- Job: turns a truck's drive wheel about its upright steering axis and joins the wheel's gearbox to the slewing bearing.
- Datum: steering axis, with z = 0 on the gearbox flange.
- Gearbox, below: spigot 69.95 mm, 30 high; six M10 screws on a 200 mm circle at 12, 168, 205, 250, 290 and 335°.
- Bearing, above: face at z = 28, bore 90; eight M8 threads in its inner ring on a 112 mm circle. The fixed outer ring starts at 148 mm diameter.
- Steering motor: parallel axis 154.5 mm away, 52 N m rated and 102 at peak. At least 240 N m is wanted at the wheel.
- A 10 mm stop pin stands at 112 mm radius, at 180°.
- Range ±90°, 76°/s; greased, indoors.
- 300 a year.

240 / 52 asks for a ratio of at least 4.6. At module 3, 154.5 mm holds 103 teeth; 85 here and 18 on the pinion give 4.72, or 245 N m. At the 480 N m peak the tooth force is 480 / 0.1275 = 3.8 kN, spread over a 25 mm face.

The blank is turned from 42CrMo4, bought quenched and tempered, and then hobbed, so no heat treatment follows to distort it.

One piece does three jobs. A 70 mm bore centres the gearbox. On top, a 136 mm step, 3 mm high, touches only the bearing's turning ring and clears the fixed one. A spigot of 89.96 mm rises 5 mm into the bearing's bore.

The M10 threads run through the full 25 mm. The eight M8 holes are countersunk from below, since the gearbox flange covers them. The stop pin's seat is reamed to 9.96 mm for a tight fit.

The model, in build123d:

```python
"""Ring gear."""

import math
from build123d import *

SIDES = (-1, 1)  # right, left
GEAR_W = 25
GEAR_HUB = 3
GEAR_BORE = 70
MODULE = 3
RING_TEETH = 85
BACKLASH = 0.2
SLEW_BORE = 90
SLEW_INNER = 112
SLEW_SCREWS = 8
GEARBOX_BOLTS = 200
GEARBOX_ANGLES = (12, 168, 205, 250, 290, 335)
STEER_STOP_R = 112
STEER_STOP_SEAT = 9.96
Z = Vector(0, 0, 1)
CUT = Mode.SUBTRACT


def polar(r, degrees):
    return r * math.cos(math.radians(degrees)), r * math.sin(math.radians(degrees))


def bolt_circle(d, count, start=0):
    return [polar(d / 2, start + 360 * k / count) for k in range(count)]


def path(corners, closed=True):
    """Straight lines through corners (x, y) or (x, y, radius)."""
    points, edges, ends = [Vector(c[0], c[1]) for c in corners], [], []
    for k, (c, p) in enumerate(zip(corners, points)):
        if len(c) < 3:
            ends.append((p, None, p))
            continue
        a, b = (points[k - 1] - p).normalized(), (points[(k + 1) % len(points)] - p).normalized()
        half = math.acos(a.dot(b)) / 2
        back = c[2] / math.tan(half)
        ends.append((p + a * back, p + (a + b).normalized() * (c[2] / math.sin(half) - c[2]), p + b * back))
    for k, (start, middle, end) in enumerate(ends):
        if middle is not None:
            edges.append(Edge.make_three_point_arc(start, middle, end))
        if (closed or k + 1 < len(ends)) and (ends[(k + 1) % len(ends)][0] - end).length > 1e-6:
            edges.append(Edge.make_line(end, ends[(k + 1) % len(ends)][0]))
    return Wire(edges)


def barrel(d, a, b, mode=Mode.ADD):
    way = Vector(b) - Vector(a)
    add(Solid.make_cylinder(d / 2, way.length, Plane(a, z_dir=way)), mode=mode)


def bore(d, a, b):
    barrel(d, a, b, CUT)


def bores(d, spots, z0, z1):
    for x, y in spots:
        bore(d, (x, y, z0), (x, y, z1))


def countersink(d, at, way):
    """For an ISO 10642 head."""
    add(Solid.make_cone(1.12 * d, d / 2, 0.62 * d, Plane(at, z_dir=way)), mode=CUT)


def turned(*profile, at=Location(), mode=Mode.ADD):
    """A body of revolution about z from its half section (radius, z)."""
    add(at * Solid.revolve(Plane.XZ * Face(path(profile)), 360, Axis.Z), mode=mode)


def teeth(count, first):
    """Involute teeth, 20 degrees, the first one centred at that angle."""
    pitch = MODULE * count / 2
    base, root, tip = pitch * math.cos(math.radians(20)), pitch - 1.25 * MODULE, pitch + MODULE
    involute = lambda r: math.tan(a := math.acos(min(base / r, 1))) - a
    half = lambda r: math.degrees((math.pi * MODULE - BACKLASH) / (4 * pitch) + involute(pitch) - involute(r))
    foot = root + MODULE * (0.09 + 5.3 / count)  # where the hob's fillet meets the flank
    corner = math.degrees(1.2 * (foot - root) / root)
    radii = [foot + (tip - foot) * k / 5 for k in range(6)]
    edges = []
    for k in range(count):
        mid, step = first + 360 * k / count, 360 / count
        rising, falling = ([Vector(polar(r, mid + s * half(r))) for r in radii[::-s]] for s in SIDES)
        gap = mid + half(foot), mid + step - half(foot)
        floor = [falling[-1], *(Vector(polar(root, a)) for a in (gap[0] + corner, gap[1] - corner)), Vector(polar(foot, gap[1]))]
        way = floor[2] - floor[1]
        edges += [Edge.make_spline(rising), Edge.make_three_point_arc(rising[-1], polar(tip, mid), falling[0]), Edge.make_spline(falling),
                  Edge.make_tangent_arc(floor[1], -way, floor[0]), Edge.make_line(floor[1], floor[2]), Edge.make_tangent_arc(floor[2], way, floor[3])]
    add(Face(Wire(edges)))


def gearbox_bolts():
    return [polar(GEARBOX_BOLTS / 2, a) for a in GEARBOX_ANGLES]


def ring_gear_section():
    r, tip, top = GEAR_BORE / 2, MODULE * (RING_TEETH + 2) / 2, GEAR_W + GEAR_HUB
    return [(r + 1, 0), (tip, 0), (tip, GEAR_W), (68, GEAR_W), (68, top), (SLEW_BORE / 2 - 0.02, top), (SLEW_BORE / 2 - 0.02, top + 4), (SLEW_BORE / 2 - 1, top + 5), (r, top + 5), (r, 1)]


with BuildPart() as gear:
    with BuildSketch():
        teeth(RING_TEETH, 0)
    extrude(amount=GEAR_W + GEAR_HUB + 5)
    turned(*((r + 1, z) if r > GEARBOX_BOLTS / 2 else (r, z) for r, z in ring_gear_section()), mode=Mode.INTERSECT)
    bores(10, gearbox_bolts(), 0, GEAR_W)
    bores(STEER_STOP_SEAT, [(-STEER_STOP_R, 0)], 0, GEAR_W)
    bores(9, bolt_circle(SLEW_INNER, SLEW_SCREWS), 0, GEAR_W + GEAR_HUB)
    for x, y in bolt_circle(SLEW_INNER, SLEW_SCREWS):
        countersink(8, (x, y, 0), Z)

result = gear.part
```
